- Guards the cables that run through a robot's hollow forearm drive.
- Datum: the hub's face inside the forearm. The hub has a 28 mm bore and three M3 threads on a 38 mm circle. The heads of other screws leave a 50 mm circle free.
- Behind the hub, a reducer input and its pulley spin round the sleeve at up to 3,300 rpm. Their bore is 29 mm at its narrowest, and the pulley's far end lies 83.3 mm from the datum.
- Through it pass two leads of 6 mm, their cores unjacketed in braided sleeves, and an earth wire of 4.2 mm. For service a plug 19 mm across has to pass beside one lead.
- The leads twist by ±150 degrees at the sleeve's inner end.
- Quantity: 300 a year.

Between a 29 mm spinning bore and a plug that needs 19 + 6 = 25 mm, only 4 mm of diameter is left. The sleeve takes 27.9 mm outside and 26 mm inside. That leaves 0.55 mm all round to the spinning parts and a wall of 0.95 mm.

Such a wall has to run true over its whole length, so the sleeve is turned from 6061 in one piece with its flange. A plastic tube this thin could bow into the rotating bore.

It reaches 90 mm from the hub's face, almost 7 mm past the pulley, so a twisting lead can't touch the moving edge. The flange end has a 1 mm chamfer, to spare the leads' braiding. The inner mouth has a polished round of 0.6 mm: a flare of 0.3 mm over 2 mm would leave an almost square edge, on which the twisting leads could chafe through. Beside the 0.3 mm bevel outside, the 0.95 mm wall just has room for the round.

The flange is 46 mm across and 3 mm thick, inside the ring of screw heads. Three M3 screws hold it, since it carries no load but the rubbing of the leads.

CAD program (CadQuery, mm):

```python
"""Cable sleeve."""

import cadquery as cq

CLEAR = {2.5: 2.9, 3: 3.4, 4: 4.5, 5: 5.5, 6: 6.6, 8: 9, 10: 11, 12: 13.5}
SLEEVE = dict(d=28, bore=26, length=90, flange=46, t=3, pcd=38, edge=0.3, mouth=0.6)

SLEEVE_R = SLEEVE["d"] / 2 - 0.05

bore = SLEEVE["bore"] / 2
part = (
    cq.Workplane("XZ")
    .moveTo(SLEEVE_R - SLEEVE["edge"], -SLEEVE["length"])
    .lineTo(SLEEVE_R, SLEEVE["edge"] - SLEEVE["length"])
    .lineTo(SLEEVE_R, 0)
    .lineTo(SLEEVE["flange"] / 2, 0)
    .lineTo(SLEEVE["flange"] / 2, SLEEVE["t"])
    .lineTo(bore + 1, SLEEVE["t"])
    .lineTo(bore, SLEEVE["t"] - 1)
    .lineTo(bore, SLEEVE["mouth"] - SLEEVE["length"])
    # rounded and polished, since the leads twist on it
    .tangentArcPoint((bore + SLEEVE["mouth"], -SLEEVE["length"]), relative=False)
    .close()
    .revolve(360, (0, 0, 0), (0, 1, 0))
)

holes = (
    cq.Workplane("XY")
    .polarArray(SLEEVE["pcd"] / 2, 0, 360, 3)
    .circle(CLEAR[3] / 2)
    .extrude(SLEEVE["t"])
)

result = part.cut(holes)
```
